Each UAV has two folding pusher blades, so twelve are needed a year; a pair must give 80 N at 55 kt and 1,400 rpm, and 100 N at 75 kt and 1,750 rpm for no more than 24 N m, turning anticlockwise seen from behind. A blade swings on a 20 mm pin that crosses the shaft's axis, through a bush of 23.9 mm outside diameter and 55.6 mm length, whose middle lies 56 mm along the pin from the shaft's axis, from 6 degrees forward to 85 degrees aft. From the pin's axis, an 8 mm stop pin, 40 mm long, stands parallel to it, 14 mm inboard and 17 mm forward, and sticks out 8 mm toward the hub; speed peaks at 1,800 rpm, in rain.

For twelve a year a mould makes no sense. Maple is light and strong along its grain, and can be carved from both sides on the router, then bored in a jig and painted against rain.

The blade reaches 700 mm. A large disc moves much air slowly, which suits 100 N at low speed. The twist follows a pitch of about 1.7 m: 41 degrees at 310 mm, 28 at 510. The chord peaks at 82 mm and falls to 20 at the tip.

The root is a block, 60 mm wide and 53 thick, so the bush stands 1.3 mm proud at each side and the wood never rubs. At 1,800 rpm a 0.48 kg blade with its centre at 124 mm pulls 2.1 kN across its pin. Spread evenly, that would shear 20 mm of wood inboard of the bush at 2,100/(2 x 20 x 53) = 1.0 MPa. But the pull acts through the shaft's axis, 56 mm from the bush's middle, and tips the blade on its pin with 118 N m. At the end toward the hub the shear is 1 + 6 x 56/53 = 7.3 times as high: 7.3 MPa, nearly half of the 16 that dry hard maple bears.

That would be too little for a blade that could fly off, in wood that damp weakens. So the root reaches 52 mm inboard of the pin's axis. With 40 mm of wood there the shear falls to 3.7 MPa, less than a quarter of what the maple bears. As the blade folds, the root's corners swing 60 mm forward of the pin, and still clear the boom's end by more than 15 mm.

The part in build123d (millimetres):

```python
"""Propeller blade. x runs out along the blade from its pin, y is aft, and z points away from the hub. z = 0 is the bush's middle; the shaft's axis lies at z = -56, and the blade leans back to it at the tip. It turns with the engine, anticlockwise from behind."""

import math
from collections import namedtuple
from build123d import *

Z = Vector(0, 0, 1)
Bore = namedtuple("Bore", "at along d depth kind", defaults=["drill"])  # kind: drill, flat (bottomed), ream, tap or tap through
PITCH = {3: 0.5, 4: 0.7, 5: 0.8, 6: 1, 8: 1.25, 12: 1.75, 16: 2}
BLADE_BUSH = (24, 55.6)
FOLD, CONE = 85, 6
STOP_R = 22
STOP_PIN = (8, 40)
STOP_DEPTH = 7
# The root's end leaves 40 of wood inboard of the bush, against shear
BLADE = ((-52, 0, 60, 53, 90, 3, 0), (0, 0, 60, 53, 90, 3, 0), (34, 0, 62, 51, 84, 2.8, 0.05), (80, -3, 76, 36, 66, 2.3, 0.3), (140, -10, 82, 22, 56, 2, 0.5), (220, -19, 75, 14, 50, 2, 0.55),
         (310, -27, 64, 10, 41, 2, 0.55), (410, -35, 53, 8, 33, 2, 0.55), (510, -42, 43, 6.5, 28, 2, 0.55), (610, -49, 33, 5, 24, 2, 0.5), (700, -56, 20, 4, 21, 2, 0.4))


def sin(angle):
    return math.sin(math.radians(angle))


def cos(angle):
    return math.cos(math.radians(angle))


def along(origin, z_dir, x_dir=None):
    """A place whose z points that way."""
    return Location(Plane(origin=origin, x_dir=x_dir, z_dir=z_dir))


def tap_drill(d):
    return round(d - PITCH[d], 1)


def drill(bores):
    """Takes the holes out of the piece that is being built; a blind thread has three pitches of core hole under it."""
    cutters = []
    for bore in bores:
        mouth = Plane(along(Vector(bore.at) - Vector(bore.along), bore.along) * Rot(Z=30))
        cutters.append(Solid.make_cylinder(bore.d / 2, bore.depth + 1, mouth))
        if bore.kind == "tap":
            cutters.append(Solid.make_cylinder(tap_drill(bore.d) / 2, bore.depth + 1 + 3 * PITCH[bore.d], mouth))
    if cutters:
        add(cutters, mode=Mode.SUBTRACT)


def blade_section(row, count=24):
    """One section: a superellipse that thins toward a blunt trailing edge, set at its pitch."""
    radius, across, chord, thickness, pitch, fullness, taper = row
    points = []
    for k in range(1, count):
        u, v = cos(360 * k / count), sin(360 * k / count)
        u, v = (value / (abs(u) ** fullness + abs(v) ** fullness) ** (1 / fullness) for value in (u, v))
        u, v = u * chord / 2, v * thickness / 2 * (1 - taper * u) / (1 + taper**2 / 2)
        points.append(Vector(radius, u * sin(pitch) - v * cos(pitch), across + u * cos(pitch) + v * sin(pitch)))
    return Wire([Edge.make_spline(points, parameters=list(range(count - 1))), Edge.make_line(points[-1], points[0])])


def stop_pin_xy():
    angle = 270 - (FOLD - CONE) / 2
    return STOP_R * cos(angle), STOP_R * sin(angle)


def blade_bores():
    half = BLADE[0][3] / 2
    return [Bore((0, 0, half), -Z, BLADE_BUSH[0], 2 * half + 2, "flat"), Bore((*stop_pin_xy(), -half - 1), Z, STOP_PIN[0] + 0.1, STOP_PIN[1] - STOP_DEPTH + 0.5, "flat")]


def blade_body():
    return Solid.make_loft([blade_section(row) for row in BLADE])


with BuildPart() as blade:
    add(blade_body())
    drill(blade_bores())

result = blade.part
```
